- The small half of the fastest compound gear in a servo: a wheel drives it, and it drives the next wheel.
- It turns at up to 9,400 rpm on another gear's pivot, Ø1.2, which has a root radius of 0.2 at its upper end.
- From its lower face, z = 0, which runs on a bronze flange: the other gear rests on it at z 2.4.
- Driving wheel: bore Ø2.6, 0.5 thick, fixed at z 0 to 0.5.
- Driven wheel: 30 teeth, module 0.3, 20°, profile shift −0.55, axis 5.7 away, at z 1.55 to 2.25. The ratio is 8:30.
- Torque at stall 0.008 N m, about 7 N on the teeth.
- The shop cannot grind a hardened bore under 2 mm, and a hob needs a free run-out.
- 5,000 a year, greased for life.

Eight teeth turning this fast wear quickly, so the pinion is 16MnCr5, turned, reamed, hobbed and case-hardened.

The hob needs a free run-out, so the teeth run the whole 2.4 mm. Over the lowest 0.5 mm they are cut down to 2.625, and their lands press into the wheel's round bore. That seat and both end faces are ground after hardening.

A shift of +0.55 matches the driven wheel at 5.7 mm centres and thickens the teeth at their roots. The tip diameter is 3.18.

The bore cannot be ground, so it is 1.25 on the 1.2 pivot, which leaves room for distortion in the quench. The upper countersink clears the pivot's root radius. Between bore and tooth root the rim is (1.98 − 1.25)/2 = 0.37 mm, and 0.17 at the countersink's mouth. That is thin, and acceptable only because the teeth carry about 7 N.

CAD program (build123d, mm):

```python
"""First pinion."""

import math
from build123d import *

DECK = 19.7
ROOM_R = 5.2
STAGES = [(7, 26, 0.3, 0.06), (8, 30, 0.3, 0.03), (7, 31, 0.3, 0.02), (7, 23, 0.4, 0.02)]
PRESSURE_ANGLE = 20
SHIFT = 0.55
PINION_ADDENDUM = 0.75
DEDENDUM = 1.25
FIRST_GEAR_PLAY = 0.05
PRESS = 0.025
PIVOT_D = 1.2
LONG_PIVOT_ROOT_R = 0.2
BUSH_FLANGE_T = 0.2
FACES = [0.5, 0.7, 1.1, 2]  # face widths of the four wheels
WHEEL_GAP = 0.15
BRIDGE_TOP = 21.25
WHEEL_Z = [DECK + BUSH_FLANGE_T, *(BRIDGE_TOP + BUSH_FLANGE_T + sum(FACES[1:k]) + (k - 1) * WHEEL_GAP for k in (1, 2, 3))]
SEAT_D = [2.6, 2.4, 3]  # the pinions' teeth are turned down to these, and their lands are pressed into the wheels' round bores
PINION_TOP = 25.6  # of gears 2 and 3


def pinion_teeth(stage):
    """Teeth, module, shift, tip diameter and thinning."""
    teeth, _, module, thinning = STAGES[stage]
    return teeth, module, SHIFT, module * (teeth + 2 * SHIFT + 2 * PINION_ADDENDUM), thinning


def toothed(teeth, module, shift, tip_d, thinning, angle=PRESSURE_ANGLE):
    """Outline of involute teeth, the first of them on +x."""
    alpha = math.radians(angle)
    base, root, tip = module * teeth / 2 * math.cos(alpha), module * (teeth / 2 - DEDENDUM + shift), tip_d / 2
    involute = lambda a: math.tan(a) - a
    thickness = math.pi / 2 + 2 * shift * math.tan(alpha) - thinning
    half = lambda r: thickness / teeth + involute(alpha) - involute(math.acos(min(base / r, 1)))
    polar = lambda r, a: (r * math.cos(a), r * math.sin(a))
    start = base if base > root + 0.1 * module else root
    radii = [start + (tip - start) * (k / 4) ** 1.5 for k in range(5)]
    pitch = 2 * math.pi / teeth
    with BuildSketch() as sketch:
        with BuildLine():
            for middle in (k * pitch for k in range(teeth)):
                for side in (-1, 1):
                    if start > root:
                        Line(polar(root, middle + side * half(root)), polar(start, middle + side * half(start)))
                    Spline([polar(r, middle + side * half(r)) for r in radii])
                ThreePointArc(polar(tip, middle - half(tip)), polar(tip, middle), polar(tip, middle + half(tip)))
                ThreePointArc(polar(root, middle + half(root)), polar(root, middle + pitch / 2), polar(root, middle + pitch - half(root)))
        make_face()
    return sketch.sketch


def pinion_length(k):
    """Over the teeth of the pinion of compound gear k (0 to 2); gear 3 stands on the first one."""
    return (PINION_TOP if k else WHEEL_Z[2]) - WHEEL_Z[k]


def seat_diameter(k):
    return SEAT_D[k] + PRESS


def pinion_body(k):
    """Its teeth run from end to end, and are turned down where the wheel is pressed on."""
    with BuildPart() as pinion:
        extrude(toothed(*pinion_teeth(k + 1)), pinion_length(k))
        with BuildSketch():
            Circle(ROOM_R)
            Circle(seat_diameter(k) / 2, mode=Mode.SUBTRACT)
        extrude(amount=FACES[k], mode=Mode.SUBTRACT)
    return pinion.part


# Its bore is too small to grind, so its play allows for the quench; that is 0.04 degrees at the output
bore = PIVOT_D + FIRST_GEAR_PLAY
with BuildPart() as pinion:
    add(pinion_body(0))
    with Locations((0, 0, pinion_length(0))):
        CounterSinkHole(bore / 2, bore / 2 + LONG_PIVOT_ROOT_R, pinion_length(0), 90)

result = pinion.part
```
